Belt drives run in both cheeks of a robot's wrist fork. Each needs a lid against spatter and dust.

- Datum: the bend axis, in the cheek's outer face; x runs toward the elbow.
- The cheek has a round end of 49 mm radius about the axis, widens to ±57 mm at x = 215 and ends at x = 356.
- Its belt room is 42 mm in radius about the axis, then ±38 mm wide, and ±45 mm from x = 208 to 342.
- Pulleys and belt stand up to 4.6 mm proud of the face and must run free.
- M3 threads, 7 mm deep, at (62, ±44), (186, ±49) and (332, ±50.5).
- The fork enters tight frames, so nothing should catch. The lid comes off for belt work.
- The cheeks are mirror images. 600 lids a year.

Since the cheek is symmetrical about its centre line, one lid fits both sides, and 600 a year come from a single program. It is milled from 6061-T6 plate, inside first, while the blank still has a full back to rest on.

The lid is 8 mm thick. A pocket 5.5 mm deep follows the belt room, so the pulleys keep about 0.9 mm of clearance under a 2.5 mm skin. The full thickness remains as a rim that seats on the cheek and takes the screws.

Six 3.4 mm holes have counterbores of 6 × 4 mm, which sink the M3 heads. A 10 mm screw then has 6 mm in the thread. The outer edge is rounded by 3 mm and the rear corners by 14 mm, so the lid slides past a frame instead of hooking on it.

The model, in OpenSCAD:

```openscad
// Fork cover.

$fn = 180;
eps = 0.01;

FORK_L = 368;
FORK_TIP_R = 49;
FORK_HALF = 57;
FORK_COLLAR_T = 12;
FORK_ROOT_X = FORK_L - FORK_COLLAR_T;
FORK_WIDE_X = 215;  // full width from here to the root
COVER_T = 8;
COVER_SKIN = 2.5;
COVER_SPOTS = [for (p = [[62, 44], [186, 49], [332, 50.5]], s = [1, -1]) [p[0], s * p[1]]];

COVER_HOLE_D = 3.4;
COVER_RECESS_D = 6;
COVER_RECESS_DEPTH = 4;
COVER_EDGE = 3;
COVER_CORNER_R = 14;

module belt_room_outline() {
    // the long room, with all its corners rounded
    offset(r = -9) offset(r = 18) offset(delta = -9)
        polygon([[0, 38], [165, 38], [208, 45], [342, 45],
                 [342, -45], [208, -45], [165, -38], [0, -38]]);

    // the round end, blended into the straight walls
    offset(r = -20) offset(delta = 20) {
        circle(42);
        translate([0, -38]) square([100, 76]);
    }
}

// The cheek from the side, in x and y, with rounded root corners.
module cover_outline() {
    hull() {
        circle(FORK_TIP_R);
        translate([FORK_WIDE_X, -FORK_HALF])
            square([FORK_ROOT_X - COVER_CORNER_R - FORK_WIDE_X, 2 * FORK_HALF]);
        for (s = [1, -1])
            translate([FORK_ROOT_X - COVER_CORNER_R, s * (FORK_HALF - COVER_CORNER_R)])
                circle(COVER_CORNER_R);
    }
}

// The plate, with its top edge rounded.
module cover_body() {
    hull()
        for (a = [0 : 7.5 : 90])
            linear_extrude(COVER_T - COVER_EDGE * (1 - sin(a)))
                offset(delta = -COVER_EDGE * (1 - cos(a)))
                    cover_outline();
}

module cover_hole() {
    translate([0, 0, -eps])
        cylinder(d = COVER_HOLE_D, h = COVER_T + 2 * eps);
    translate([0, 0, COVER_T - COVER_RECESS_DEPTH])
        cylinder(d = COVER_RECESS_D, h = COVER_RECESS_DEPTH + eps);
}

difference() {
    cover_body();
    translate([0, 0, -eps])
        linear_extrude(COVER_T - COVER_SKIN + eps)
            belt_room_outline();
    for (p = COVER_SPOTS)
        translate(p) cover_hole();
}
```
